- Ratchet wheel for charging a breaker's closing spring by hand lever.
- Datum: cam shaft's axis, spring discharged, angles anticlockwise. The shaft is Ø20 with flats 16 apart, lying along 195°.
- Charging turns it anticlockwise: dead centre at 180° of turn, closing latch at 191°. The lever must carry it past dead centre but never press on the latch.
- Driving pawl: pivot at radius 58, swinging from 65° to 119°; its nose pushes 28.5° ahead of the pivot. A holding pawl of the same shape has its pivot at 200°. Both are 7.5 thick, and their hubs reach in to radius 49.
- The driving pawl's carrier, 6 thick with a Ø28 bore, swings on this part in front of the teeth.
- Neighbours on the shaft stand 18 apart.
- Torque: 250 N x 208 mm = 52 N m.
- Dry gas; 3,000 a year.

What matters most is where the teeth are missing. The pitch is 15°, but 60° of the rim is a plain land at full radius. The last face the driving pawl can push takes the shaft to 187.5°, past dead centre and 3.5° short of the latch. The spring does the rest. After that a full stroke slides over the land and ends 3.5° before the next face, so no pull on the lever reaches the latch.

A 54° stroke gains two teeth, 30°, so from 0° it takes six strokes to charge the spring. The two pawls stand nine pitches apart, so at the lever's rest the third face is just level with the driving nose, which needs about 1° more to drop in behind it. The faces are radial, from 39 to 45, and take 52 / 0.042 = 1.2 kN. Roots of R1.6 ease the stress there. The rim is 10 wide for pawls of 7.5.

In front a Ø27.94 hub, 8 long, carries the 6 mm carrier with room on both sides.

The wheel is turned, its bore broached and its teeth milled. Case-hardened 16MnCr5 gives hard faces over a tough core, and the hub is ground for the carrier.

The model, in FreeCAD:

```python
"""Ratchet. Once the spring is charged, the driving pawl idles on the land, so that the hand lever can't force the closing latch.

Here x lies at 65° of the brief's datum, and z runs forward from the back of the teeth."""

import math
import FreeCAD as App
import Part
from FreeCAD import Vector


def polar(radius, angle):
    return Vector(radius * math.cos(math.radians(angle)), radius * math.sin(math.radians(angle)), 0)


END_SEAT = (20, 16)
RATCHET_Y, RATCHET_R, RATCHET_TEETH, RATCHET_T, RATCHET_HUB, ROOT_R = -357, (39, 45), 24, 10, 28, 1.6
CRANK_Y = -375
PAWL_ANGLES = (65, 200)
RATCHET_LAND = (12, 16)  # between these crests it has no teeth
CLOSING_ANGLE = 195
PLAY = 0.06
LEAD_IN = 0.5

Z = Vector(0, 0, 1)

# Toothed plate
(first, last), pitch = RATCHET_LAND, 360 / RATCHET_TEETH
land = Part.Arc(*[polar(RATCHET_R[1], k * pitch) for k in (first, (first + last) / 2, last)]).toShape()
points = [polar(RATCHET_R[1], last * pitch)]
points += [polar(r, (k + 1) * pitch) for k in range(last, first + RATCHET_TEETH) for r in RATCHET_R]
teeth = Part.Wire([land] + Part.makePolygon(points).Edges)
ratchet = Part.Face(teeth).extrude(Z * RATCHET_T)
for r, radius in zip(RATCHET_R, (ROOT_R, 0.5)):
    corners = [e for e in ratchet.Edges if abs(math.hypot(e.CenterOfMass.x, e.CenterOfMass.y) - r) < 0.001]
    ratchet = ratchet.makeFillet(radius, corners)

# Hub, with a 0.8 chamfer in the corner where it meets the plate
hub_r, hub_h, corner = (RATCHET_HUB - PLAY) / 2, RATCHET_Y - CRANK_Y, 0.8
section = Part.makePolygon([
    Vector(0, 0, 0),
    Vector(hub_r + corner, 0, 0),
    Vector(hub_r + corner, 0, RATCHET_T),
    Vector(hub_r, 0, RATCHET_T + corner),
    Vector(hub_r, 0, hub_h - LEAD_IN),
    Vector(hub_r - LEAD_IN, 0, hub_h),
    Vector(0, 0, hub_h),
    Vector(0, 0, 0),
])
hub = Part.Face(section).revolve(Vector(0, 0, 0), Z, 360)
ratchet = ratchet.fuse(hub).removeSplitter()

# Bore with two flats
flats = Part.makeBox(2 * END_SEAT[0], END_SEAT[1], hub_h, Vector(-END_SEAT[0], -END_SEAT[1] / 2, 0))
flats.rotate(Vector(0, 0, 0), Z, CLOSING_ANGLE - PAWL_ANGLES[0])
bore = Part.makeCylinder(END_SEAT[0] / 2, hub_h).common(flats)

result = ratchet.cut(bore)
Part.show(result)
```
